The top of a drone's outrunner motor joins three things: the magnet ring, the shaft and the propeller. Datum: the ring's upper face on the motor's axis, z up, mm.
- Magnet ring: 54 outside, bore 51.6, bonded on. Its magnets begin 1.75 below the upper face.
- Shaft: 5.025 across, pressed in.
- Propeller: 17 mm hub, seated at z 11 and driven by two 3 mm pins, 8 long, that stand 3.5 proud. They are 12 apart on anticlockwise motors and 10 apart on clockwise ones. One part must serve both.
- The fixed coils reach z −0.5, out to radius 22.
- 0.4 N m peak, 8,100 rpm; the coils need cooling air.
- 600 a year, half for each direction.

At 8,100 rpm run-out matters most. I turn the bell from 6061 and cut the bore, the ring's seat and its spigot in one set-up, so they share an axis.

The spigot is 51.56 mm across and 1.5 mm deep: it centres the ring and stops 0.25 mm short of the magnets. From a 1.3 mm rim the wall thickens to 4 mm at the hub, and the underside stays flat, just over the coils. The hub is 20 mm across and 11 mm high, which gives the pressed shaft a long hold.

The hub has four pin seats, one pair 12 mm apart and the other 10 mm apart at right angles to it. The assembler fills one pair, so one bell serves both directions. At peak torque each pin carries at most 0.4 / (2 × 0.005) = 40 N. Six 10 mm windows over the coils let the air through.

The model, in CadQuery:

```python
"""Bell. With its magnet ring and shaft it is balanced to 1 g mm, by putty inside the spigot."""

from math import cos, radians, sin
import cadquery as cq

EDGE_BREAK = 0.3
GLUE_GAP = 0.02
RING_D = 54
RING_BORE = 51.6
RIM_T, CONE_H, HUB_D, BELL_H = 1.3, 4, 20, 11
SPIGOT_H, SPIGOT_BORE, WINDOW_D, WINDOW_R, WINDOWS = 1.5, 49.2, 10, 17.5, 6
SHAFT_D = 5
PIN_D = 3
PIN_DEPTH = 4.5
PIN_DRILL = 2.8
PIN_SEAT = 2.98
PIN_PITCH = {1: 12, -1: 10}  # anticlockwise and clockwise: a propeller seats only on a motor of its own hand


def turned(angle, along, across=0):
    """A place in plan, given along and across a ray from the centre."""
    a = radians(angle)
    return along * cos(a) - across * sin(a), along * sin(a) + across * cos(a)


def pin_seats(hand):
    return [turned(0 if hand > 0 else 90, s * PIN_PITCH[hand] / 2) for s in (-1, 1)]


spigot = RING_BORE / 2 - GLUE_GAP
bell = (
    cq.Workplane("XZ")
    .polyline([
        (SHAFT_D / 2, EDGE_BREAK), (SHAFT_D / 2 + EDGE_BREAK, 0), (SPIGOT_BORE / 2, 0), (SPIGOT_BORE / 2, -SPIGOT_H), (spigot - EDGE_BREAK, -SPIGOT_H),
        (spigot, EDGE_BREAK - SPIGOT_H), (spigot, 0), (RING_D / 2, 0), (RING_D / 2, RIM_T), (HUB_D / 2, CONE_H), (HUB_D / 2, BELL_H - EDGE_BREAK),
        (HUB_D / 2 - EDGE_BREAK, BELL_H), (SHAFT_D / 2, BELL_H),
    ])
    .close()
    .revolve(360, (0, 0, 0), (0, 1, 0))
)

# Cooling windows, and a pair of pin seats for each hand
windows = (
    cq.Workplane("XY")
    .polarArray(WINDOW_R, 0, 360, WINDOWS)
    .circle(WINDOW_D / 2)
    .extrude(CONE_H, both=True)
)
seats = pin_seats(1) + pin_seats(-1)
bell = (
    bell.cut(windows)
    .copyWorkplane(cq.Workplane("XY", origin=(0, 0, BELL_H)))
    .pushPoints(seats)
    .cskHole(PIN_SEAT, PIN_D + 2 * EDGE_BREAK, 90, PIN_DEPTH)
    .pushPoints(seats)
    .hole(PIN_DRILL, PIN_DEPTH + 0.6)
)

result = bell
```
